A strain wave reducer's wave generator sits on a motor shaft. A key carries the torque; this part keeps the generator from moving along the shaft.

- Shaft: Ø14 mm, with an M4 thread, 11 mm deep, in its end
- Generator: end face Ø32 mm, flush with the shaft's end, with three M3 threads, 8.5 mm deep, evenly spaced on Ø22 mm
- Thrust: about 150 N in either direction, reversing with the drive
- Room: Ø40 mm, and 18 mm beyond the faces, including screw heads
- Runs in grease at up to 6,000 rpm
- 4,000 a year

The thrust reverses, so the part has to tie the generator to the shaft both ways. As the two faces are flush, one flat disc does it: a central M4 screw pulls it onto the shaft, and three M3 screws pull the generator onto it.

It is turned from free-cutting steel bar, drilled and blackened. At Ø30 mm it stays inside the generator's face and covers the M3 heads, which reach out to Ø27.5. The holes are plain clearance holes, Ø4.5 and Ø3.4, since the key does the driving.

Thickness is 3 mm. With 150 N between the M3 circle and the edge of the M4 head, bending is about 150 × 7.5 / 33 = 34 MPa. The outer edges are broken by 0.3 mm.

The model, in build123d:

```python
"""Generator washer."""

import math
from typing import NamedTuple
from build123d import *

UP = (0, 0, 1)
DOWN = (0, 0, -1)
LEAD_IN = 0.5
PITCH = {3: 0.5, 4: 0.7, 5: 0.8, 6: 1, 8: 1.25, 10: 1, 12: 1, 14: 1, 16: 1, 20: 1.5, 36: 1.5}
CLEAR = {3: 3.4, 4: 4.5, 5: 5.5, 6: 6.6, 8: 9}
DRILL_POINT = 140


class Holes(NamedTuple):
    """A set of like holes. kind: through, blind (ends in the drill's point), flat (counterbore) or ream; thread: tapped length at size d."""
    spots: list
    way: tuple
    d: float
    depth: float
    kind: str = "through"
    thread: float = 0


def holes(points, z, way, d, depth, kind="through", thread=0):
    return Holes([(x, y, z) for x, y in points], way, d, depth, kind, thread)


def polar(r, angles, at=(0, 0)):
    return [(at[0] + r * math.cos(math.radians(a)), at[1] + r * math.sin(math.radians(a))) for a in angles]


def bolt_circle(d, count, start=0, at=(0, 0)):
    return polar(d / 2, [start + 360 * k / count for k in range(count)], at)


WASHER_D, WASHER_T, WASHER_BOLTS = 30, 3, 22


def turned(profile, mode=Mode.ADD, x=0):
    """Revolves a profile of (diameter, z) about the upright axis at x."""
    with BuildSketch(Plane.XZ) as section:
        Polygon(*[(x + d / 2, z) for d, z in profile], align=None)
    revolve(section.sketch, Axis((x, 0, 0), UP), mode=mode)


def seat(spot, way):
    """The place of a screw whose head bears at spot and whose shank runs along way."""
    return Plane(spot, z_dir=-Vector(way)).location


def drill(*sets):
    tools = []
    for h in sets:
        bit = h.d - PITCH[h.d] if h.thread else h.d - 0.2 if h.kind == "ream" else h.d
        point = bit / 2 / math.tan(math.radians(DRILL_POINT / 2))
        if h.kind == "ream":
            floor = [(h.d, h.depth), (bit, h.depth), (bit, h.depth + 1), (0, h.depth + 1 + point)]
        elif h.kind == "blind":
            floor = [(h.d, h.thread), (bit, h.thread)] * bool(h.thread) + [(bit, h.depth), (0, h.depth + point)]
        else:
            floor = [(h.d, h.depth + (over := 0.5 * (h.kind == "through"))), (0, h.depth + over)]
        outline = Wire.make_polygon([(d / 2, 0, -z) for d, z in [(0, -0.5), (h.d, -0.5), *floor]])
        tool = Solid.revolve(Face(outline), 360, Axis.Z)
        tools += [tool.moved(seat(spot, h.way)) for spot in h.spots]
    add(tools, mode=Mode.SUBTRACT)


def rim_profile(d, z0, z1, c=LEAD_IN):
    """An outside diameter from z0 to z1 with both edges broken."""
    c_z = math.copysign(c, z1 - z0)
    return [(d - 2 * c, z0), (d, z0 + c_z), (d, z1 - c_z), (d - 2 * c, z1)]


def closed(profile):
    return [(0, profile[0][1]), *profile, (0, profile[-1][1])]


def lathed(outside, inside=None, mode=Mode.ADD):
    turned(outside + inside[::-1] if inside else closed(outside), mode)


WASHER_SCREWS = bolt_circle(WASHER_BOLTS, 3, 60)
WASHER_PROFILES = rim_profile(WASHER_D, 0, WASHER_T, 0.3), [(CLEAR[4], 0), (CLEAR[4], WASHER_T)]
WASHER_HOLES = holes(WASHER_SCREWS, WASHER_T, DOWN, CLEAR[3], WASHER_T)

with BuildPart() as part:
    lathed(*WASHER_PROFILES)
    drill(WASHER_HOLES)

result = part.part
```
